At the front of a tracked mower, one cross member ties the two side frames together and keeps them square. It runs between two level rails, each 40 mm wide and 30 mm high, whose inner faces stand 257 mm either side of the machine's mid-plane; its centre line lies at the rails' mid-height, 20 mm behind their front ends. In a 2 g bump each track pushes up with 880 N at this end, 133 mm outboard of the rail's inner face, in a machine that works in rain and mud and is built 1,000 times a year.

The tracks bend this member with 880 × 0.133 = 117 N m over its whole length. I take 40 × 30 × 2 tube in S235, laid flat, so that its 30 mm height matches the rails and its front face ends flush with theirs. Its section modulus is about 2,390 mm³, which gives 49 MPa.

The length is 514 mm, square-sawn, so the ends butt against the rails and need no coping before welding. Those welds close the tube. One 6 mm hole in the middle of the underside lets hot air out during welding and water out afterwards. The underside is in tension, but even three times the stress at the hole's edge is about 150 MPa, below the yield of 235.

The part in CadQuery (millimetres):

```python
"""Front tube. It runs along x from its left end at x = 0, so the machine's mid-plane is at x = 257; z is up."""

import cadquery as cq

BODY_Y = 300
WALL_T = 3
INNER_Y = BODY_Y - WALL_T
TUBE_W, TUBE_H, TUBE_WALL, TUBE_R = 40, 30, 2, 3


def make_tube(length):
    outer = cq.Workplane("YZ").rect(TUBE_W, TUBE_H).extrude(length).edges("|X").fillet(TUBE_R)
    bore = (
        cq.Workplane("YZ")
        .rect(TUBE_W - 2 * TUBE_WALL, TUBE_H - 2 * TUBE_WALL)
        .extrude(length)
        .edges("|X")
        .fillet(TUBE_R - TUBE_WALL)
    )
    return outer.cut(bore)


CROSS_TUBE_L = (2 * (INNER_Y - TUBE_W), 2 * INNER_Y)  # front, rear
TUBE_VENT_D = 6
length = CROSS_TUBE_L[0]

vent = cq.Workplane("XY").center(length / 2, 0).circle(TUBE_VENT_D / 2).extrude(-TUBE_H)  # vent and drain

result = make_tube(length).cut(vent)
```
